The fork is the shin's half of a prosthetic knee. Datum: knee axis; x forward, z up, mm.

- Axle: 16 diameter, 45 long, fixed by a key at each end. Each key's rib, 7 wide and 3.4 deep, reaches 12 from the axis, down and forward at 33° from vertical, with 25.5 N m.
- Brake block on the axle: 32.8 wide with washers.
- Spring cradle: 32.8 wide, on two locked 6 mm pins at x 15, z −32.5; it sweeps 19 below them.
- Full extension: the block meets a 17 × 7 × 9 bumper (top at x 26.8, z −15); then two steel toes, 9 to 14.6 off centre, land at z −18.3 with 5.3 kN.
- Front cover: one M3 screw, z −27.
- Tube: standard pyramid, 16 wide, 12 high, on a 27 radius dome; rim centre x 8, z −59.

Push-off: 127 N m. Sweat, rain. Under 50 wide. 200 yearly; we have no foundry.

Without a foundry, and at 200 a year, the fork is milled from a solid block of stainless 420 (yield 600 MPa), in one with its pyramid: a joint there would have to carry the whole push-off.

Two cheeks, 6 mm thick and 33 mm apart, leave the block 0.2 mm of side play and make the fork 45 mm wide. Key slots 3.5 mm deep run out to one side of the axle's bores.

A bridge joins the cheeks at the front. Its middle is notched, with a 1.2 mm pocket for the bumper; the steel left on either side forms two posts for the toes. Below the bridge a well, 20 mm deeper than the cradle's pins, lets the cradle swing. M3 holes from the rear of each cheek lock those pins.

The pyramid's undercut root has a 3.1 mm radius, because the tube's bending peaks there. Inside corners have radii that a cutter can reach, and the cheeks' outer edges are bevelled.

The part in CadQuery (millimetres):

```python
"""Fork."""

import math
import cadquery as cq


def sin(degrees):
    return math.sin(math.radians(degrees))


def cos(degrees):
    return math.cos(math.radians(degrees))


def tan(degrees):
    return math.tan(math.radians(degrees))


KNEE_X = -8
DOME_R, DOME_CENTRE = 27, -21
DOME_BASE, PYRAMID_ROOT = -3.5, 3.5
PYRAMID_W, PYRAMID_H, PYRAMID_D = 16, 12, 19  # the standard four-sided pyramid
PYRAMID_LAND, UNDERCUT, ROOT_R = 0.6, 14, 3.1  # the root's radius leaves a neck of 12 mm
PYRAMID_TOP = PYRAMID_ROOT + PYRAMID_H
ROOT_W = PYRAMID_W - 2 * (PYRAMID_H - PYRAMID_LAND) * tan(UNDERCUT)
LEAD_IN = 0.3
LINE_X = -KNEE_X  # the line of tube and socket
LOWER_RIM = -59
FORK_W, GAP_W = 45, 33  # cheeks of 6 mm carry the push-off round the lock screws' holes
CHEEK_R, CHEEK_FRONT, CHEEK_BEND, CHEEK_WAIST = 14.5, 28, -17.5, (-4, -26)
NAPE_Z, HEEL_X, HEEL_Z, WAIST_R, NAPE_R, HEEL_R_IN = -41, -7.5, -50.5, 12, 8, 6.5
BASE_Z, BASE_BACK, BASE_CORNER, LEDGE_Z, BASE_DRAFT = LOWER_RIM - DOME_BASE, -13, -3.5, -42.5, 6
FACET_X, FACET_END, BASE_FRONT = 19.5, (28, 17.8), 31.5
BEVEL, BEVEL_DEPTH, BEVEL_FRONT, BEVEL_TOP, BEVEL_BACK, BEVEL_LOW = 30, 4.2, 6, 2.2, 1, 1.5
WELL_Z, WELL_X, WELL_R, WINDOW_CORNER = -52.5, 28.1, 4.1, 1.6  # room for the cradle
CAP_SCREW_Z = -27
CHIN_Z = -15
POST_Z = -18.3
BUMPER_L, BUMPER_W, BUMPER_T, BUMPER_SUNK, BUMPER_PLAY = 17, 7, 9, 1.2, 0.2
BRIDGE_X, BRIDGE_FRONT, BRIDGE_LOW, NOTCH_W = 22.3, 31.3, -30.3, 21
BUMPER_X, BUMPER_Z = (BRIDGE_X + BRIDGE_FRONT) / 2, CHIN_Z - BUMPER_T
NOTCH_Z = BUMPER_Z + BUMPER_SUNK
AXLE_D = 16
KEY_LEAN = 33
RIB_W, RIB_H, RIB_UP, RIB_DOWN, RIB_R = 7, 3.5, 6.5, 12, 1.6
PIVOT = (15, -32.5)
PIVOT_D = 6
LOCK_ANGLE = 6
LOCK_Y = 19.4


def rounded(wire, points):
    """The wire with a corner rounded at each point that has a third number."""
    for x, y, radius in (p for p in points if len(p) == 3):
        corner = min(wire.Vertices(), key=lambda v: math.hypot(v.X - x, v.Y - y))
        wire = wire.fillet2D(radius, [corner])
    return wire


def outline(points):
    """A closed wire through points; a third number rounds that corner."""
    return rounded(cq.Wire.makePolygon([p[:2] for p in points], close=True), points)


def drawn(plane, wire):
    """A workplane on which the wire is ready to be extruded."""
    return cq.Workplane(plane).newObject([wire.moved(plane.location)]).toPending()


def tangent(point, radius, side, centre=(0, 0)):
    """Where a line from point touches a circle; side 1 lies anticlockwise from the point."""
    dx, dy = point[0] - centre[0], point[1] - centre[1]
    way = math.atan2(dy, dx) + side * math.acos(radius / math.hypot(dx, dy))
    return centre[0] + radius * math.cos(way), centre[1] + radius * math.sin(way)


def side_plane(y):
    """The plane at y in which x and z are drawn."""
    return cq.Plane.named("XZ", (0, y, 0))


def level(z):
    """The plane at the height z, seen from above."""
    return cq.Plane.named("XY", (0, 0, z))


def dome_r(z):
    return math.sqrt(DOME_R**2 - (z - DOME_CENTRE) ** 2)


def cross_bore(at, d, width):
    """The room of a reamed bore from side to side, with a lead-in at each face."""
    r, y = d / 2, width / 2
    return (
        cq.Workplane("XY", origin=(at[0], 0, at[1]))
        .polyline([(0, -y), (r + LEAD_IN, -y), (r, LEAD_IN - y), (r, y - LEAD_IN), (r + LEAD_IN, y), (0, y)])
        .close()
        .revolve(360, (0, 0), (0, 1))
    )


def pyramid_on_dome(base):
    """The pyramid on its dome, which begins at the height base."""
    return (
        cq.Workplane("XZ")
        .moveTo(dome_r(base), base)
        .threePointArc((dome_r(0), 0), (dome_r(PYRAMID_ROOT), PYRAMID_ROOT))
        .lineTo(0, PYRAMID_ROOT)
        .lineTo(0, base)
        .close()
        .revolve(360, (0, 0), (0, 1))
        .union(pyramid())
    )


def pyramid_flank():
    """The pyramid from the side, with its roots."""
    foot = PYRAMID_D / 2 + 1
    half = [(foot, PYRAMID_ROOT - 1), (foot, PYRAMID_ROOT), (ROOT_W / 2, PYRAMID_ROOT, ROOT_R), (PYRAMID_W / 2, PYRAMID_TOP - PYRAMID_LAND), (PYRAMID_W / 2, PYRAMID_TOP)]
    return outline(half + [(-x, *rest) for x, *rest in half[::-1]])


def pyramid():
    flank = pyramid_flank()
    return (
        drawn(cq.Plane.named("XZ", (0, PYRAMID_W, 0)), flank)
        .extrude(2 * PYRAMID_W)
        .intersect(drawn(cq.Plane.named("YZ", (-PYRAMID_W, 0, 0)), flank).extrude(2 * PYRAMID_W))
        .intersect(cq.Workplane("XY").circle(PYRAMID_D / 2).extrude(PYRAMID_TOP))
    )


def cheek_side(front=0, top=0, back=0, low=-2):
    """A cheek from the side, set in by so much along its front, top, back and lower edges."""
    bend = (CHEEK_FRONT - front, CHEEK_BEND - 0.3 * front)
    waist = (CHEEK_WAIST[0] + back, CHEEK_WAIST[1] + 0.4 * back)
    nape = (waist[0] + (waist[1] - NAPE_Z + 0.2 * back) * tan(LOCK_ANGLE), NAPE_Z - 0.2 * back)
    foot = [(HEEL_X + 0.5 * back, HEEL_Z - back, HEEL_R_IN + back), (BASE_BACK - 1, HEEL_Z - back), (BASE_BACK - 1, BASE_Z + low), (bend[0], BASE_Z + low)]
    radius = CHEEK_R - top
    corners = [(*waist, WAIST_R + back), (*nape, NAPE_R + back), *foot]
    side = (
        cq.Workplane("XY")
        .moveTo(*bend)
        .lineTo(*tangent(bend, radius, 1))
        .threePointArc((0, radius), tangent(waist, radius, -1))
    )
    for corner in corners:
        side = side.lineTo(*corner[:2])
    return rounded(side.close().val(), corners)


def cheek_face():
    """The flat of a cheek, inside its bevel."""
    return cheek_side(BEVEL_FRONT, BEVEL_TOP, BEVEL_BACK, BEVEL_LOW)


def base_nose(grown=0):
    """The front of the base from below; it widens upward by its draft."""
    (x, y), reach = FACET_END, 1.5
    start = (x + (FACET_X - x) * reach, y + (FORK_W / 2 - y) * reach)
    nose = (
        cq.Workplane("XY")
        .moveTo(x, -y)
        .threePointArc((BASE_FRONT, 0), (x, y))
        .lineTo(*start)
        .lineTo(BASE_BACK - 3, start[1])
        .lineTo(BASE_BACK - 3, -start[1])
        .lineTo(start[0], -start[1])
        .close()
        .val()
    )
    return nose.offset2D(grown, "intersection")[0] if grown else nose


def well_outline():
    """The room between the cheeks under the bridge, seen from behind (y, z)."""
    return outline([(-GAP_W / 2, WELL_Z, WELL_R), (GAP_W / 2, WELL_Z, WELL_R), (GAP_W / 2, BRIDGE_LOW, WINDOW_CORNER), (-GAP_W / 2, BRIDGE_LOW, WINDOW_CORNER)])


def bumper_pocket():
    return (
        cq.Workplane("XY", origin=(BUMPER_X, 0, BUMPER_Z))
        .box(BUMPER_W + BUMPER_PLAY, BUMPER_L + 2 * WINDOW_CORNER, BUMPER_SUNK, centered=(True, True, False))
        .edges("|Z")
        .fillet(WINDOW_CORNER)
    )


def rib_outline(width, down):
    return outline([(-width / 2, RIB_UP, RIB_R), (-width / 2, -down, RIB_R), (width / 2, -down, RIB_R), (width / 2, RIB_UP, RIB_R)])


def key_slot():
    return rib_outline(RIB_W, RIB_DOWN + 0.2).moved(cq.Location((0, 0, 0), (0, 0, 1), KEY_LEAN))


LOCK_PLACES = [cq.Plane((PIVOT[0], side * LOCK_Y, PIVOT[1]), (0, 1, 0), (-cos(LOCK_ANGLE), 0, -sin(LOCK_ANGLE))) for side in (-1, 1)]  # z points backward from the cradle pin
LOCK_SEAT = (PIVOT[0] - CHEEK_WAIST[0]) * cos(LOCK_ANGLE) + (PIVOT[1] - CHEEK_WAIST[1]) * sin(LOCK_ANGLE)


def fork_base():
    low = base_nose().moved(level(BASE_Z).location)
    high = base_nose((LEDGE_Z - BASE_Z) * tan(BASE_DRAFT)).moved(level(LEDGE_Z).location)
    plan = (
        cq.Workplane(level(BASE_Z))
        .moveTo(BASE_CORNER, FORK_W / 2)
        .threePointArc((BASE_BACK, 0), (BASE_CORNER, -FORK_W / 2))
        .lineTo(BASE_FRONT + 3, -FORK_W / 2)
        .lineTo(BASE_FRONT + 3, FORK_W / 2)
        .close()
        .extrude(LEDGE_Z - BASE_Z)
    )
    return cq.Workplane(obj=cq.Solid.makeLoft([low, high], True)).intersect(plan)


def cheek_bevel():
    """What the bevel takes off the cheek on the -y side."""
    reach = BEVEL_DEPTH / tan(BEVEL)
    flat = cheek_face()
    outer = flat.moved(side_plane(-FORK_W / 2).location)
    inner = flat.offset2D(reach, "intersection")[0].moved(side_plane(BEVEL_DEPTH - FORK_W / 2).location)
    return (
        cq.Workplane("XY", origin=(0, -FORK_W / 2, BASE_Z))
        .box(80, BEVEL_DEPTH, 80, centered=(True, False, False))
        .cut(cq.Workplane(obj=cq.Solid.makeLoft([outer, inner], True)))
    )


cheeks = drawn(side_plane(FORK_W / 2), cheek_side()).extrude(FORK_W)
heel_waste = (
    cq.Workplane("XY", origin=(BASE_BACK, 0, HEEL_Z))
    .box(CHEEK_FRONT - BASE_BACK, FORK_W, LEDGE_Z - HEEL_Z, centered=(False, True, False))
    .cut(cheeks)
)
above_ledge = cq.Workplane("XY", origin=(0, 0, LEDGE_Z)).box(80, FORK_W, 80, centered=(True, True, False))
fork = fork_base().cut(heel_waste).union(cheeks.intersect(above_ledge))

bevel = cheek_bevel()
fork = fork.cut(bevel).cut(bevel.mirror("XZ"))

fork = fork.union(
    cq.Workplane("XY", origin=(CHEEK_FRONT, 0, BRIDGE_LOW))
    .box(BRIDGE_FRONT - CHEEK_FRONT, NOTCH_W, NOTCH_Z - BRIDGE_LOW, centered=(False, True, False))
)
fork = fork.cut(drawn(cq.Plane.named("YZ", (WELL_X, 0, 0)), well_outline()).extrude(-60))
for x, z, width in ((BRIDGE_X, WELL_Z + WELL_R, GAP_W), (CHEEK_FRONT, POST_Z, GAP_W), (CHEEK_FRONT, NOTCH_Z, NOTCH_W)):
    fork = fork.cut(cq.Workplane("XY", origin=(x - 60, 0, z)).box(60, width, 80, centered=(False, True, False)))

fork = fork.union(pyramid_on_dome(DOME_BASE).rotate((0, 0, 0), (1, 0, 0), 180).translate((LINE_X, 0, LOWER_RIM)))
fork = fork.cut(cross_bore((0, 0), AXLE_D, FORK_W)).cut(cross_bore(PIVOT, PIVOT_D, FORK_W))
for y in (RIB_H - FORK_W / 2, FORK_W / 2):
    fork = fork.cut(drawn(side_plane(y), key_slot()).extrude(RIB_H))
fork = fork.cut(bumper_pocket())
fork = fork.cut(cq.Workplane("YZ", origin=(BRIDGE_X, 0, CAP_SCREW_Z)).circle(3 / 2).extrude(BRIDGE_FRONT - BRIDGE_X))
for place in LOCK_PLACES:
    fork = fork.cut(cq.Workplane(place).circle(3 / 2).extrude(LOCK_SEAT + 1))

result = fork
```
